This fairing closes the lower half of a rotor head that spins at 3,000 rpm. Measure down from the plane of the blade axes and out from the mast.

The hub's underside lies at 34 mm, with three M4 threads on a 44 mm radius, midway between the blades. A nose shell, 194 mm outside and 190 mm inside, sits on top at the blade plane; its three 3.5 mm tapping screws enter 17 mm above the plane, also between the blades. Spindles, 19 mm thick there, cross that joint. Below, a fixed rim of 192 mm diameter ends at 93 mm.

Under the hub hangs a control fork: a 78 mm ring with one 22 mm arm reaching to 75 mm radius. The head lifts off the mast with its fork, and on the bench the fairing must come off past the fork. To free the head, the fork's screw, at 64 mm radius, must be reachable from above. Yearly need: 48.

The wall is a plain cylinder, 194 mm outside and 1.5 mm thick. It runs from the blade plane down 90 mm, which leaves 3 mm over the fixed rim. A 2 mm floor lies against the hub and takes the three M4 screws.

Most of the floor is shaped by access. Three cut-outs with the fork's outline, 0.3 mm larger, sit under the blades, so with the head on the bench the skirt drops off over the fork in any of three positions; on the mast the fixed rim stops it after 3 mm. Three curved windows between the blades let a key reach the fork's screw.

Three lugs grow from the floor and stand 24 mm above the blade plane inside the nose. They hold its screws in 2.7 mm holes. Half-round notches clear the spindles.

Lugs, floor and thin wall in one piece would need a costly mould for so few, so it is printed in PA12 powder.

The part in build123d (millimetres):

```python
"""Spinner skirt. z runs up the mast; the plane of the blade axes lies at z = 215."""

import math
from collections import namedtuple
from build123d import *

SEAT = 25
B3008 = (40, 68, 21)
BLADE_H = 215
SPINNER = [(0, 415), (40, 391), (66, 349), (89, 283), (97, BLADE_H)]  # two arcs from the tip
SPINNER_WALL, SKIRT_FOOT, SPINNER_SCREW = 1.5, 125, 232
HUB_HALF = 34
SKIRT_BOLT = 44
ACTUATOR_X = -64
PITCH = {3: 0.5, 4: 0.7, 5: 0.8, 6: 1, 8: 1.25, 10: 1.5, 12: 1.75}
SINK = 13.5
UP = (0, 0, 1)
DOWN = (0, 0, -1)
Bore = namedtuple("Bore", "at along d depth kind", defaults=["through"])  # kind: through, sunk, blind, reamed, tapped (blind) or nut (tapped through)


def sin(angle):
    return math.sin(math.radians(angle))


def cos(angle):
    return math.cos(math.radians(angle))


def polar(r, angle):
    return r * cos(angle), r * sin(angle)


def facing(at, along):
    return Location(Plane(at, z_dir=along))


def rod(d, at, along, length):
    return Solid.make_cylinder(d / 2, length, Plane(at, z_dir=along))


def polygon(points):
    return Face(Wire.make_polygon(points))


def half_section(profile):
    """The face that a table of radius and height gives, ready to revolve about z."""
    return polygon([(r, 0, z) for r, z in profile])


def ring(bore, outside, low, high):
    return [(bore / 2, low), (outside / 2, low), (outside / 2, high), (bore / 2, high)]


def cut_holes(holes):
    tools = []
    for at, along, d, depth, kind in holes:
        core, deep = (d - PITCH[d], depth + 3 * PITCH[d]) if kind == "tapped" else (d, depth)
        point = [(core / 2, depth)] * (kind == "tapped") + [(core / 2, deep)] * (kind == "tapped") + [(0, deep + 0.3 * core * (kind in ("tapped", "blind")))]
        mouth = [(SINK / 2 + 1, -1), (d / 2, (SINK - d) / 2)] if kind == "sunk" else [(d / 2, -1)]
        tools.append(facing(at, along) * Solid.revolve(half_section([(0, -1), *mouth, (d / 2, depth)] + point), 360, Axis.Z))
    add(tools, mode=Mode.SUBTRACT)


FORK_R = B3008[1] / 2 + 5


def fork_outline():
    with BuildSketch() as outline:
        Circle(FORK_R)
        with Locations((ACTUATOR_X / 2, 0)):
            SlotCenterToCenter(-ACTUATOR_X, 22)
        fillet(outline.vertices().filter_by(lambda v: ACTUATOR_X + 1 < v.X < -1), 15)
    return outline.sketch


BLADE_ANGLES = (0, 120, 240)
HUB_FOOT = BLADE_H - HUB_HALF
HUB_THREADS = [Bore((*polar(SKIRT_BOLT, a + 60), HUB_FOOT), UP, 4, 9, "tapped") for a in BLADE_ANGLES]


def blade_seat(angle):
    """On the blade's axis at the mast; z runs out along the blade, y up."""
    return Rot(0, 0, angle) * Location(Plane((0, 0, BLADE_H), x_dir=(0, 1, 0), z_dir=(1, 0, 0)))


SPINNER_SCREWS = [((*polar(SPINNER[-1][0] - 0.8, a + 60), SPINNER_SCREW), Vector(polar(1, a + 60))) for a in BLADE_ANGLES]


def spindle_ways():
    return [blade_seat(a) * rod(SEAT + 3, (0, 0, 80), UP, 30) for a in BLADE_ANGLES]


r = SPINNER[-1][0]
inside = r - SPINNER_WALL
with BuildPart() as piece:
    revolve(half_section([(FORK_R + 0.5, HUB_FOOT - 2), (inside, HUB_FOOT - 2), (inside, SKIRT_FOOT), (r, SKIRT_FOOT), (r, BLADE_H), (inside, BLADE_H), (inside, HUB_FOOT), (FORK_R + 0.5, HUB_FOOT)]), Axis.Z)
    lug = Solid.revolve(half_section([(r - 12, HUB_FOOT), (r - 1, HUB_FOOT), (r - 1, BLADE_H), (r - 2.2, BLADE_H), (r - 3.3, SPINNER_SCREW + 7), (r - 12, SPINNER_SCREW + 7)]), 9, Axis.Z)
    add([lug.rotate(Axis.Z, a + 55.5) for a in BLADE_ANGLES])
    add(spindle_ways(), mode=Mode.SUBTRACT)
    window = Solid.revolve(half_section(ring(-2 * ACTUATOR_X - 20, -2 * ACTUATOR_X + 20, HUB_FOOT - 3, HUB_FOOT + 1)), 64, Axis.Z)  # reaches the fork's screw
    fork_way = Solid.extrude(Pos(0, 0, HUB_FOOT - 3) * Face(fork_outline().wire().offset_2d(0.3)), (0, 0, 4))  # the skirt comes off a finished head
    add([cut.rotate(Axis.Z, a + turn) for a in BLADE_ANGLES for cut, turn in ((window, 28), (fork_way, 180))], mode=Mode.SUBTRACT)
    cut_holes([Bore(at, -n, 2.7, 14) for at, n in SPINNER_SCREWS] + [Bore(h.at, DOWN, 4.5, 3) for h in HUB_THREADS])

result = piece.part
```
